- Rear wall of a router's screen housing. It also carries the monitor.
- Datum: the lower front edge of the housing, at mid-width; heights run up the screen's face, which leans back 15 degrees.
- The housing is open at the rear. Inside it is 507 mm wide, its top is at 343.5 mm, and it is 45 mm deep. At the rear the level rim of the keyboard tray below it reaches 10.5 mm.
- M3 screws come in from both sides, 34 mm behind the face, at heights of 45 and 315 mm.
- Monitor: 2.4 kg, VESA 100 with M4 threads, centred at 188 mm. Its rear is 43.5 mm behind the face.
- The metal needs an earth connection.
- Comes off from the rear for service. Damp workshop air. 300 a year.

With the monitor fixed to the rear wall, screen and wall come out together after four side screws. The wall is 1.5 mm DC01, laser-cut and folded. Its outer face ends flush with the housing and its inner face meets the monitor.

It is 506 mm wide. The 1 mm of play lets painted parts slide together, and washers fill it at the screws. It runs from 13 to 343 mm in height, so it clears the tray's rim by 2.5 mm and the top by 0.5 mm.

Both sides fold forward 18 mm. They stiffen the sheet and hold clinch nuts for the M3 screws, as 1.5 mm of sheet is too thin for a good thread.

Four 4.5 mm holes take the VESA screws, and a 4 mm hole takes a pressed earth stud. Top and bottom stay flat, which keeps the part to two bends.

CAD program (FreeCAD, mm):

```python
"""Screen back: x across, y up the screen's face from the datum, z forward from the wall's outer face, which lies 45 mm behind the datum."""

import FreeCAD as App
import Part
from FreeCAD import Vector

RIGHT, BACK, DOWN = Vector(1, 0, 0), Vector(0, 1, 0), Vector(0, 0, -1)

CLEAR = {3: 3.4, 4: 4.5, 5: 5.5, 6: 6.6, 8: 9, 10: 11}
CLINCH_HOLE = {3: 4.2, 4: 5.4}
EDGE_BREAK = 0.3
SHEET = 1.5
PACKING = {3: 0.5, 4: 0.8}  # play of a coated cover over what it encloses, taken up by a washer at each screw
CONSOLE_W = 510
SCREEN_H = 345
SCREEN_DEPTH = 45
WINDOW_Y = 188
SCREEN_SCREW_Y, SCREEN_SCREW_Z = (45, 315), 34
FLANGE = 18


def rounded_block(half, y, z, radius):
    """A box between the given limits, with its two long bottom edges rounded."""
    box = Part.makeBox(2 * half, y[1] - y[0], z[1] - z[0], Vector(-half, y[0], z[0]))
    bends = [e for e in box.Edges
             if abs(e.CenterOfMass.z - z[0]) < 1e-6 and abs(abs(e.CenterOfMass.x) - half) < 1e-6]
    return box.makeFillet(radius, bends)


def holes(points, way, d, depth):
    """Holes in a face that looks along way."""
    return [Part.makeCylinder(d / 2, depth, p, way * -1) for p in points]


def break_edges(sheet, y, size):
    """Chamfers the cut edges on both sides of the sheet, all but its round holes."""
    cut = []
    for edge in sheet.Edges:
        centre = edge.CenterOfMass
        at_end = min(abs(centre.y - v) for v in y) < 1e-6
        at_rim = abs(centre.z - FLANGE) < 1e-6
        if at_end != at_rim:  # the short edges across the sheet lie on both and stay sharp
            cut.append(edge)
    return sheet.makeChamfer(size, cut)


VESA = [Vector(i, j, 0) for i in (-50, 50) for j in (-50, 50)]  # VESA 100
SCREEN_EARTH = Vector(-52, 70, 0)


def make_screen_back(edge=EDGE_BREAK):
    x, y = CONSOLE_W / 2 - SHEET - PACKING[3], (13, SCREEN_H - SHEET - 0.5)
    outside = rounded_block(x, y, (0, FLANGE), 2 * SHEET)
    inside = rounded_block(x - SHEET, (y[0] - 1, y[1] + 1), (SHEET, FLANGE + 1), SHEET)
    back = outside.cut(inside)

    screws = [Vector(x, v, SCREEN_DEPTH - SCREEN_SCREW_Z) for v in SCREEN_SCREW_Y]
    tools = holes(screws, RIGHT, CLINCH_HOLE[3], 2 * x)
    tools += holes([p + BACK * WINDOW_Y for p in VESA], DOWN, CLEAR[4], SHEET)
    tools += holes([SCREEN_EARTH], DOWN, 4, SHEET)
    back = back.cut(tools)
    return break_edges(back, y, edge)


result = make_screen_back()
Part.show(result)
```
